This housing joins a twin-screw extruder's barrel to its gearbox, keeps them in line against a 27 kN pull, and gives access to shaft seal and couplings. From the barrel's end face and the midpoint between the screws, which lie 25 apart side by side, the barrel has M10 threads at ±52 across and ±27 up and, at −52 and +52, a hole and a slot for 8 mm dowels that this housing carries; the gearbox's face is at 150, with a spigot 70 × 4, M12 threads in the same pattern and one 8 mm dowel at +52. Shafts 20 across run through a PTFE packing 57 × 32 × 10 and a follower that ends at 30 and is drawn in by M6 screws at ±27 up; couplings 24 across lie from 60 to 120. A 1.5 mm sheet cover guards them over top and sides, held on each side by M5 screws at 68 along and 65 up, and at 128 along and 34 down. Whatever leaks must fall out below, and the cabinet's opening round the housing is 182 wide and reaches 86 up. Twelve a year, wiped down between recipes.

Two screws must enter two gearbox shafts in line, so I mill the lantern from one block of 304, 176 × 163 × 150. Gearbox register, packing seat and shaft holes are bored in one holding, and the ends are lapped parallel. A welded frame would need the same machining after it had warped.

A window 102 × 107 runs through from side to side. Packing, follower and couplings go in through it, and so do the screws for both end walls. Above and below it 28 mm of metal remains. With the drain holes taken off, the pull gives 27,000 / (2 × 28 × 176 − 5 × 10 × 28) = 3.2 MPa there. The screws pull at ±27 up, as much as 28 away from that metal, so the 19 mm wall at the barrel bends too, most where the packing's seat takes 57 out of its width: 13,500 × 28 / ((176 − 57) × 19² / 6) = 53 MPa. 304 yields at about 200, so the block is stiff rather than highly loaded.

The packing's seat is 13 deep for 10 of packing, which leaves the follower 3 to enter. Five 10 mm holes through the floor, at 45, let leaks drop out just behind it.

The 70 mm register centres the gearbox, and the dowel beside it sets both pairs of shafts level.

The model, in FreeCAD:

```python
"""Lantern. One block: register, stuffing box and shaft ways are bored in one holding, and its ends are lapped parallel. Packing and couplings are reached through its window."""

import math
import FreeCAD as App
import Part
from FreeCAD import Vector

CENTRES = 25
REAR, FRONT = CENTRES / 2, -CENTRES / 2
TWIN = [(REAR, 0), (FRONT, 0)]
BARREL_BOLTS = [(y, z) for y in (-52, 52) for z in (-27, 27)]
BARREL_DOWELS = [(-52, 0), (52, 0)]
SEAL_JOURNAL = 20
LANTERN_L = 150
LANTERN_W = 176
LANTERN_Z = (-80, 83)
LANTERN_ROOM = (19, 121)
LANTERN_R, LANTERN_WINDOW, LANTERN_MOUTH, LANTERN_DOWEL, SHAFT_WAY, REGISTER_DEPTH = 4, (*LANTERN_ROOM, -52, 55, 12), 64, BARREL_DOWELS[1:], SEAL_JOURNAL + 1, 4.5
COVER_SCREWS, COVER_TAP, FIXTURE_SEAT = [(68, 65), (128, -34)], 10, 6
LEAK_D, LEAK_HOLES = 10, [(45, 15 * k) for k in range(-2, 3)]
STUFFING_BOX = (57, 32)
PACKING_X = 6
FOLLOWER_SCREWS = [(0, -27), (0, 27)]
SPIGOT_D = 70
M5, M6 = (5, 0.8), (6, 1)
DOWEL, DOWEL_HOLE = (8, 16), 10  # ISO 2338 m6
CLEAR = {10: 11, 12: 13.5}
ORIGIN = ((0, 0),)
AXES = {"X": Vector(1, 0, 0), "Y": Vector(0, 1, 0), "Z": Vector(0, 0, 1)}


def point(axis, level, u, v):
    return {"X": Vector(level, u, v), "Y": Vector(u, level, v), "Z": Vector(u, v, level)}[axis]


def rounded(u0, u1, v0, v1, radius, start, end, axis):
    """A block with its edges along the axis rounded."""
    low, high = point(axis, start, u0, v0), point(axis, end, u1, v1)
    size = high - low
    block = Part.makeBox(size.x, size.y, size.z, low)
    edges = [e for e in block.Edges if e.tangentAt(e.FirstParameter).cross(AXES[axis]).Length < 1e-6]
    return block.makeFillet(radius, edges)


def slot(length, width, start, end):
    """A slot that lies along Y and is cut along X."""
    r = width / 2
    s = length / 2 - r
    a, b, c, d = [Vector(start, y, z) for y, z in ((-s, -r), (s, -r), (s, r), (-s, r))]
    outline = [
        Part.LineSegment(a, b),
        Part.Arc(b, Vector(start, s + r, 0), c),
        Part.LineSegment(c, d),
        Part.Arc(d, Vector(start, -s - r, 0), a),
    ]
    wire = Part.Wire([curve.toShape() for curve in outline])
    return Part.Face(wire).extrude(Vector(end - start, 0, 0))


def hole(diameter, start, end, axis="Z", at=ORIGIN):
    inward = AXES[axis] * (end - start)
    return [Part.makeCylinder(diameter / 2, abs(end - start), point(axis, start, u, v), inward) for u, v in at]


def tapped(thread, mouth, end, axis="Z", at=ORIGIN, spare=3):
    """A blind thread, drilled some pitches deeper."""
    core = round(thread[0] - thread[1], 1)
    deeper = end + math.copysign(spare * thread[1], end - mouth)
    return hole(thread[0], mouth, end, axis, at) + hole(core, end, deeper, axis, at)


def countersunk(diameter, mouth, end, axis="Z", at=ORIGIN):
    """A cone of 45 degrees that narrows to the diameter at its end."""
    depth, inward = abs(end - mouth), AXES[axis] * (end - mouth)
    return [Part.makeCone(diameter / 2 + depth, diameter / 2, depth, point(axis, mouth, u, v), inward) for u, v in at]


def bored(diameter, mouth, end, axis="Z", at=ORIGIN, lead=1):
    """A seat with its lead-in."""
    lead_end = mouth + math.copysign(lead + 0.2, end - mouth)
    return hole(diameter, mouth, end, axis, at) + countersunk(diameter - 0.4, mouth, lead_end, axis, at)


front, back = LANTERN_ROOM
part = rounded(-LANTERN_W / 2, LANTERN_W / 2, *LANTERN_Z, LANTERN_R, 0, LANTERN_L, "X")

cuts = [rounded(*LANTERN_WINDOW, -LANTERN_W / 2, LANTERN_W / 2, "Y")]
cuts.append(slot(*STUFFING_BOX, PACKING_X, front))
cuts += hole(SHAFT_WAY, 0, front, "X", TWIN)
cuts += hole(CLEAR[10], 0, front, "X", BARREL_BOLTS)
cuts += hole(CLEAR[12], 0, FIXTURE_SEAT, "X", BARREL_BOLTS)  # the mill's holding screws lie in these
for y, z in BARREL_BOLTS:
    cuts.append(Part.makeCone(CLEAR[12] / 2, 0, 0.3 * CLEAR[12], Vector(FIXTURE_SEAT, y, z), AXES["X"]))  # the drill's point
cuts += hole(DOWEL[0], 0, DOWEL_HOLE, "X", BARREL_DOWELS)
cuts += hole(M6[0], 0, front, "X", FOLLOWER_SCREWS)
cuts += hole(LANTERN_MOUTH, back, LANTERN_L, "X")
cuts += bored(SPIGOT_D, LANTERN_L, LANTERN_L - REGISTER_DEPTH, "X")
cuts += hole(CLEAR[12], back, LANTERN_L, "X", BARREL_BOLTS)
cuts += hole(DOWEL[0], LANTERN_L - DOWEL_HOLE, LANTERN_L, "X", LANTERN_DOWEL)  # it sets the twin bores level with the twin shafts
cuts += hole(LEAK_D, LANTERN_Z[0], LANTERN_WINDOW[2], at=LEAK_HOLES)  # what passes the packing falls out
for way in (-1, 1):
    cuts += tapped(M5, way * LANTERN_W / 2, way * (LANTERN_W / 2 - COVER_TAP), "Y", COVER_SCREWS)

for tool in cuts:
    part = part.cut(tool)

result = part.removeSplitter()
Part.show(result)
```
